- Closes the inlet end of an ionizing air bar, carries its air port and lets the supply plug in.
- Datum: the body's end face, its centre plane and its underside (height 0). The body is 32 mm wide and 51 mm high.
- Air duct centred at height 9. Gasket 18.2 × 17.2 × 3 mm, to be squeezed to 2.4 mm.
- Port: threaded brass insert, 7.8 mm long; a grooved outer collar, 12.7 × 4.2 mm, then an 11.2 mm nose with an 11 × 1 mm O-ring.
- 2.9 mm screws at ±11.5 mm, heights 4.3 and 18, and at ±10 mm, height 46.5. The rear top one holds an earth lug and a 6 mm toothed washer against the rail, and doesn't hold the cap.
- Jack: 15 × 15.3 mm, centred 2.6 mm to the rear at height 33, standing out 7 mm.
- Jack's board: 1.6 mm thick, its rear face 4.9 mm in front of the centre plane. A tongue on it, from height 20 to 41.1, stands out 5 mm.
- The rail's T-slot, 12.5 mm wide from height 45 to 49.5, is open at the end. The cap shuts it and keeps the mounting nuts in.
- Air: 0.6 MPa proof. Ambient: 0 to 50 °C.
- 5,000 a year.

At proof pressure the air pushes on about 281 mm² of gasket: 170 N, or 42 N for each of the four screws round the duct. Moulded ABS V0 carries that and insulates.

The cap is 8 mm deep and stops hard on the body, so the 2.4 mm recess fixes the gasket's squeeze at 20%. A wall all round keeps the rubber from spreading.

The cap is moulded round the brass insert, whose groove locks it in. Plastic shrunk onto brass is no reliable air seal, so an open gland, 12.7 mm across and 1.4 mm long, is left round the nose for the O-ring. It squeezes the cord by 25%, and the gasket covers it.

A sleeve slips over the body with 0.3 to 0.4 mm of play a side. The outer wall is 2 mm, with a window 0.5 mm clear of the jack. A pocket clears the earth lug. All of it draws straight, without slides.

CAD program (CadQuery, mm):

```python
"""Inlet cap. X points to the front, Y up and Z out from the body's end; the body's underside is at Y = 6.5."""

import cadquery as cq

HALF = 16  # half the width
BOTTOM = 6.5
TOP = 57.5
LOW_R, TOP_R = 3, 2
WALL, PLAY = 2, 0.2
SLIDE = 0.4  # play where something slides along an extrusion
INNER = HALF - WALL
ROOF = 24.5
DUCT_Z = (BOTTOM + ROOF) / 2
GASKET_W = 18.2
GASKET_H = 17.2
GASKET_R = 6.1
GASKET_SEAT = 2.4
GASKET_WALL = 1.3
INSERT_D, INSERT_NOSE, INSERT_WAIST, INSERT_GROOVE = 12.7, 11.2, 11.7, 1.1
RING_ROOM = 1.4  # length of a gland for an O-ring of 1 mm cord
CLEAR_D = 3.4
SCREW_Y = 11.5
LOW_Z = 10.8
HIGH_Z = 53
TOP_SCREWS = [(side * 10, HIGH_Z) for side in (-1, 1)]
DUCT_SCREWS = [(side * SCREW_Y, z) for z in (LOW_Z, ROOF) for side in (-1, 1)]
RAIL_EARTH = TOP_SCREWS[0]  # at the inlet end
TOOTHED_D, TOOTHED_T, LUG_SWING = 6, 0.4, 15
CAP_L, COLLAR_L, SLEEVE_T, CAP_DROP, CAP_BEVEL = 8, 1.5, 1.5, 0.7, 2.5
SLEEVE_HIGH, SLEEVE_LOW, STEP_Z = 3, 10.5, 23
SEAT_L, POCKET_Y, POCKET_Z = 4, 6.5, 50
CORE_HOLES, BOSS_R = [(side * 6.2, z) for side in (-1, 1) for z in (9.3, 22.3)], 4.3
INSERT_L, KNURL_L = CAP_L - PLAY, CAP_L - GASKET_SEAT - RING_ROOM
FLANGE_T = 1
LUG_L = 10
CRIMP_D = 2.4
SWITCH_H = 6
BUTTON_GAP = 0.5
BOARD_T = 1.6
BOARD_PLAY = 0.5
BOARD_Y = -INNER + FLANGE_T + BUTTON_GAP + SWITCH_H + BOARD_T  # its rear face
JACK_W = 15.3
JACK_H = 15
JACK_Z = 39.5


def band(u0, u1, v0, v1):
    """A rectangle between its four sides."""
    return cq.Sketch().push([((u0 + u1) / 2, (v0 + v1) / 2)]).rect(u1 - u0, v1 - v0).reset()


def outline(grow=0):
    """The outer section of the bar."""
    return (
        band(-HALF - grow, HALF + grow, BOTTOM - grow, TOP + grow)
        .vertices("<Y").fillet(LOW_R + grow).reset()
        .vertices(">Y").fillet(TOP_R + grow).reset()
    )


def cap_outline(grow, drop):
    """The outer section of a cap, bevelled along its lower edges."""
    return (
        band(-HALF - grow, HALF + grow, BOTTOM - drop, TOP + grow)
        .vertices("<Y").chamfer(CAP_BEVEL).reset()
        .vertices(">Y").fillet(TOP_R + grow).reset()
    )


def gasket_outline(grow=0):
    return (
        cq.Sketch()
        .push([(0, DUCT_Z)])
        .rect(GASKET_W + 2 * grow, GASKET_H + 2 * grow)
        .reset()
        .vertices()
        .fillet(GASKET_R + grow)
        .reset()
    )


def level(z):
    """A workplane across the cap, z out from the body's end."""
    return cq.Workplane("XY", origin=(0, 0, z))


def cones(places, z, low_r, high_r, length):
    """Cones along Z that start at z."""
    cone = cq.Solid.makeCone(low_r, high_r, length, cq.Vector(0, 0, z))
    return cq.Workplane("XY").pushPoints(places).eachpoint(lambda loc: cone.moved(loc))


def cap_body():
    """The outside of a cap; Z points away from the housing's end."""
    sleeve = (
        level(-SLEEVE_LOW)
        .placeSketch(cap_outline(SLEEVE_T, SLEEVE_T))
        .extrude(SLEEVE_LOW + COLLAR_L, taper=0.6)
        .faces(">Z").edges().chamfer(0.5)
    )
    end = (
        level(COLLAR_L)
        .placeSketch(cap_outline(0, CAP_DROP))
        .extrude(CAP_L - COLLAR_L, taper=1)
        .faces(">Z").edges().fillet(0.5)
    )
    # open corner pockets for the top screws
    pockets = (
        cq.Sketch()
        .push([(side * (POCKET_Y + HALF / 2), POCKET_Z + HALF / 2) for side in (-1, 1)])
        .rect(HALF, HALF)
        .reset()
        .vertices()
        .fillet(2)
        .reset()
    )
    # cored from outside, so that a wall shuts the rail's slot
    core = band(WALL - POCKET_Y, POCKET_Y - WALL, POCKET_Z, TOP - WALL).vertices().fillet(1).reset()
    core_l = CAP_L - GASKET_SEAT - WALL
    return (
        sleeve.union(end)
        .cut(level(SEAT_L).placeSketch(pockets).extrude(CAP_L, taper=-1))
        .cut(level(CAP_L).placeSketch(core).extrude(WALL - CAP_L, taper=1))
        .cut(cones(DUCT_SCREWS, SEAT_L, 3, 3.1, CAP_L - SEAT_L))
        .cut(cones(CORE_HOLES, CAP_L - core_l, 0.9, 1, core_l))
    )


def cap_shell(top_hole):
    """The cap before its port, window and lug pocket are cut."""
    cap = cap_body().cut(
        level(-SLEEVE_LOW).placeSketch(outline(SLIDE)).extrude(SLEEVE_LOW, taper=0.6)
    )
    # the sleeve is shorter above the duct
    cap = cap.cut(
        level(-SLEEVE_LOW)
        .placeSketch(band(-2 * HALF, 2 * HALF, STEP_Z, 2 * TOP))
        .extrude(SLEEVE_LOW - SLEEVE_HIGH, taper=1)
    )
    # cored between the screw seats and the wall round the gasket
    neck = SCREW_Y - BOSS_R
    neck_z = DUCT_Z + GASKET_H / 2 + GASKET_WALL
    low, high = ROOF + BOSS_R, POCKET_Z - SLEEVE_T
    side_y = GASKET_W / 2 + GASKET_WALL
    hollow = (
        cq.Sketch()
        .polygon([
            (-neck, neck_z), (neck, neck_z), (neck, low), (INNER, low), (INNER, high),
            (-INNER, high), (-INNER, low), (-neck, low), (-neck, neck_z),
        ])
        .reset()
        .push([(side * (side_y + INNER) / 2, (LOW_Z + ROOF) / 2) for side in (-1, 1)])
        .rect(INNER - side_y, ROOF - LOW_Z - 2 * BOSS_R)
        .reset()
        .vertices()
        .fillet(1)
        .reset()
    )
    cap = cap.cut(level(0).placeSketch(hollow).extrude(CAP_L - WALL, taper=1))
    # gasket recess, walled all round
    cap = cap.cut(level(0).placeSketch(gasket_outline(PLAY / 2)).extrude(GASKET_SEAT))
    for places, d in ((TOP_SCREWS, top_hole), (DUCT_SCREWS, CLEAR_D)):
        cap = cap.cut(cones(places, 0, d / 2 + 0.02, d / 2 - 0.02, SEAT_L))
    return cap


def insert_body(nose=INSERT_NOSE):
    """The outside of the port insert, its outer face at the origin: a grooved, knurled collar and a smooth nose."""
    groove = (
        level(-(KNURL_L + INSERT_GROOVE) / 2)
        .circle(INSERT_D)
        .circle(INSERT_WAIST / 2)
        .extrude(INSERT_GROOVE)
    )
    return (
        cq.Workplane("XY")
        .circle(INSERT_D / 2).extrude(-KNURL_L)
        .circle(nose / 2).extrude(-INSERT_L)
        .cut(groove)
    )


cap = cap_shell(CLEAR_D)

# the insert, and round its nose an open gland that the gasket covers
cap = cap.cut(insert_body(INSERT_D).translate((0, DUCT_Z, CAP_L)))

# window for the jack
cap = cap.cut(
    level(CAP_L - WALL)
    .center(-BOARD_Y - JACK_H / 2, JACK_Z)
    .rect(JACK_H + 2 * BOARD_PLAY, JACK_W + 2 * BOARD_PLAY)
    .extrude(WALL, taper=1)
)

# clear of the rail's earth screw and its lug
lug = (
    cq.Workplane("XY")
    .box(CRIMP_D + 1, LUG_L, TOOTHED_T + CRIMP_D + PLAY, centered=(True, False, False))
    .translate((0, -LUG_L, 0))
    .rotate((0, 0, 0), (0, 0, 1), -LUG_SWING)
    .translate((*RAIL_EARTH, 0))
)
cap = cap.cut(cones([RAIL_EARTH], 0, TOOTHED_D / 2 + 0.3, TOOTHED_D / 2 - 0.1, SEAT_L)).cut(lug)

result = cap
```
